Links of one kind, hinged at a pitch of 9.35 mm, make up the tracks of a 2.3 kg indoor robot that also carries 5 kg over floors and carpet. The hinge pin is 1.5 mm in diameter and 34.4 mm long under its head, with a 1.62 mm knurled neck along the first 1.5 mm that must hold in one link while the next turns freely. On the track's middle line run wheels 38 mm in diameter and 10 mm wide, round which neighbouring links bend by 26 degrees, and it is driven by two 18-tooth sprocket discs, 2 mm thick, 9.5 mm either side of that line, whose 3.8 mm wide teeth reach 1.3 mm beyond the pins' circle; the pull is up to 30 N, one wheel may press with 36 N, and 140,000 links are needed a year.

At 140,000 a year this is a moulding, in nylon for its toughness and wear. Side cores form the pin bores.

The link is 38 mm wide. Four knuckles hold its own pin in a 1.55 mm bore, which only the pin's neck fills. Three others turn on the next pin in a 1.75 mm bore, with 0.3 mm between neighbours. That free bore is set back by half its play, so a taut track has very nearly the sprocket's pitch. At 30 N the three knuckles bear 30 / (14.4 x 1.5) = 1.4 MPa.

Two windows, 4.4 x 3.4 mm, take the teeth. They widen by 0.6 mm at each end toward the sprocket, because the teeth enter and leave at an angle. Two horns 5 mm high, 10.8 mm apart, guide the 10 mm wheels. A grouser reaches 3 mm below the pin line for grip, and is cut away round the previous link's knuckles so that the hinge can bend.

The part in build123d (millimetres):

```python
"""Track link. x runs from the link's own pin to the next one; z points to the wheels."""

from build123d import *

EDGE = 0.3
SIDES = (-1, 1)  # right, left
LOW = (Align.CENTER, Align.CENTER, Align.MIN)
HIGH = (Align.CENTER, Align.CENTER, Align.MAX)
TRACK_W = 38
PITCH = 9.35
KNUCKLE_R, KNUCKLE_GAP, GROUSER, GROUSER_X, GUIDE_PLAY = 1.6, 0.3, 3, (-1, 1.2), 0.4
BRIDGE = KNUCKLE_R + 0.25
FAST_KNUCKLES, FREE_KNUCKLES = [(2.7, 6.8), (12.2, 17.2)], [(0, 2.4), (7.1, 11.9)]  # from the link's middle outward
PIN_D = 1.5
PIN_BORE = 1.55
PIN_FREE = 1.75
FREE_X = PITCH - (PIN_FREE - PIN_D) / 2  # the free bore is set back by half its play, so that the taut track has the sprocket's pitch
WINDOW_X, WINDOW_L, WINDOW_W, WINDOW_FLARE, TOOTH_Y = 5.4, 4.4, 3.4, 0.6, 9.5
WHEEL_W = 10


def knuckle_spans(spans):
    """Each knuckle's two ends across the whole link."""
    return [(-y1, y1) for y0, y1 in spans if not y0] + [span for y0, y1 in spans if y0 for span in ((y0, y1), (-y1, -y0))]


near = KNUCKLE_R + KNUCKLE_GAP
with BuildSketch() as fast:
    Circle(KNUCKLE_R)
    Polygon((0, -KNUCKLE_R), (GROUSER_X[1], -KNUCKLE_R), (near + GROUSER_X[1], 0), (near + GROUSER_X[1], KNUCKLE_R), (0, KNUCKLE_R), align=None)
with BuildSketch() as free:
    with Locations((PITCH, 0)):
        Circle(KNUCKLE_R)
        Rectangle(near, KNUCKLE_R, align=(Align.MAX, Align.MIN))
with BuildPart() as link:
    with Locations((PITCH / 2, 0, 0)):
        Box(PITCH - 2 * near, TRACK_W, KNUCKLE_R, align=LOW)
        with Locations(*[(0, side * y, 0) for y in (1.8, 6.5, 12.9, TRACK_W / 2 - 0.5) for side in SIDES]):  # tread ribs
            Box(PITCH - 2 * near, 1, 1, align=HIGH)
    for section, spans in ((fast, FAST_KNUCKLES), (free, FREE_KNUCKLES)):
        for y0, y1 in knuckle_spans(spans):
            extrude(Plane.XZ.offset(-y0) * section.sketch, amount=y1 - y0, dir=(0, 1, 0))
    with BuildSketch(Plane.YZ.offset(GROUSER_X[0])):  # grouser, bridging the previous link's knuckles
        Polygon((-15.5, -1), (-13, -GROUSER), (13, -GROUSER), (15.5, -1), align=None)
        for y0, y1 in knuckle_spans(FREE_KNUCKLES):
            with Locations(((y0 + y1) / 2, 0)):
                Rectangle(y1 - y0 + 2 * KNUCKLE_GAP, 2 * BRIDGE, mode=Mode.SUBTRACT)
    extrude(amount=GROUSER_X[1] - GROUSER_X[0])
    for side in SIDES:  # guide horns
        with BuildSketch(Plane.XY.offset(KNUCKLE_R)), Locations((PITCH / 2, side * (WHEEL_W / 2 + GUIDE_PLAY + 0.8))):
            Rectangle(4.2, 1.6)
        with BuildSketch(Plane.XY.offset(KNUCKLE_R + 5)), Locations((PITCH / 2, side * (WHEEL_W / 2 + GUIDE_PLAY + 0.9))):
            Rectangle(1.8, 0.9)
        horn = loft(mode=Mode.PRIVATE)
        add(horn)
        fillet([link.edges().sort_by_distance(e.center())[0] for e in horn.edges().group_by(Axis.Z)[0]], EDGE)
    with BuildSketch(*[Plane.XZ.offset(side * TOOTH_Y) for side in SIDES]):  # windows, flared to let the teeth in and out
        x0, x1 = WINDOW_X - WINDOW_L / 2, WINDOW_X + WINDOW_L / 2
        Polygon((x0, 0), (x1, 0), (x1 + WINDOW_FLARE, KNUCKLE_R), (x0 - WINDOW_FLARE, KNUCKLE_R), align=None)
    extrude(amount=WINDOW_W / 2, both=True, mode=Mode.SUBTRACT)
    for x, d in ((0, PIN_BORE), (FREE_X, PIN_FREE)):
        with Locations((x, 0, 0)):
            Cylinder(d / 2, TRACK_W, rotation=(90, 0, 0), mode=Mode.SUBTRACT)

result = link.part
```
